A hand screw is wanted to lock the sliding rod of a surgical instrument. It sits in the end of the instrument's Ø18.5 handle.

Measured inward from the handle's end face: a brass M8 × 1.25 insert fills the first 12 mm, a Ø9 hole goes on to 18 mm, then Ø6.6. The rod, a hard-anodised Ø12 tube, has its near surface at 31.5 mm.

A robot clamp later closes over the handle, with a Ø18.8 channel that reaches 11.5 mm beyond the end face. The knob must lie in that channel without binding. It may stand out up to 22 mm.

The rod sees 22 N along its axis. Wet gloves turn the screw; allow 0.5 Nm. One turn should free the rod. It must not scar the tube. Ten a year.

Nylon is soft enough not to mark the anodised tube, and strong enough for finger torque. I print it in PA12 powder lying down, so the shank runs along the layers, then cut the M8 thread on a lathe, since printed flanks would be rough in a brass insert.

At 0.5 Nm the point presses with roughly 250 N. With friction of 0.2 on both sides of the tube that holds about 100 N, against 22 N.

The shank is 32.5 mm long, so the Ø6.2 point meets the tube while the knob is still 1 mm clear of the handle. If the knob landed first, the rod would stay loose. The thread runs from 3 to 16 mm below the knob and engages 10 mm of the insert.

The knob is Ø18.5, to match the handle in its channel, and 15 mm long. Twelve flutes, 0.7 mm deep, give wet gloves a grip without adding to the diameter.

CAD program (CadQuery, mm):

```python
"""Lock screw. Origin at the centre of the knob's inner face, 1 mm outside the handle's end face when the point meets the tube; +Z points out of the handle."""

import cadquery as cq

LEAD_IN, EDGE = 0.5, 0.3
HANDLE_D, HANDLE_L = 18.5, 107
SPINE_D = 12
KNOB_L = 15
LOCK_D = 8
LOCK_PITCH = 1.25
LOCK_THREAD_L = 16
POINT_D, RELIEF_L = 6.2, 3  # the point, and the thread's relief under the knob
FLUTES, FLUTE_D, FLUTE_DEPTH, FLUTE_L = 12, 3, 0.7, 8
KNOB_Y = KNOB_L - HANDLE_L / 2
LOCK_L = -KNOB_Y - SPINE_D / 2

knob = cq.Workplane("XY").circle(HANDLE_D / 2).extrude(KNOB_L).edges("%CIRCLE").chamfer(LEAD_IN)
thread = (
    cq.Workplane("XY")
    .workplane(offset=-RELIEF_L)
    .circle(LOCK_D / 2)
    .extrude(RELIEF_L - LOCK_THREAD_L)
    .edges("%CIRCLE")
    .chamfer(LOCK_PITCH / 2)
)
point = cq.Workplane("XY").circle(POINT_D / 2).extrude(-LOCK_L).faces("<Z").edges().chamfer(EDGE)
flutes = (
    cq.Workplane("XY")
    .polarArray((HANDLE_D + FLUTE_D) / 2 - FLUTE_DEPTH, 180 / FLUTES, 360, FLUTES)
    .circle(FLUTE_D / 2)
    .extrude(FLUTE_L)
)

result = knob.cut(flutes).union(point).union(thread)
```
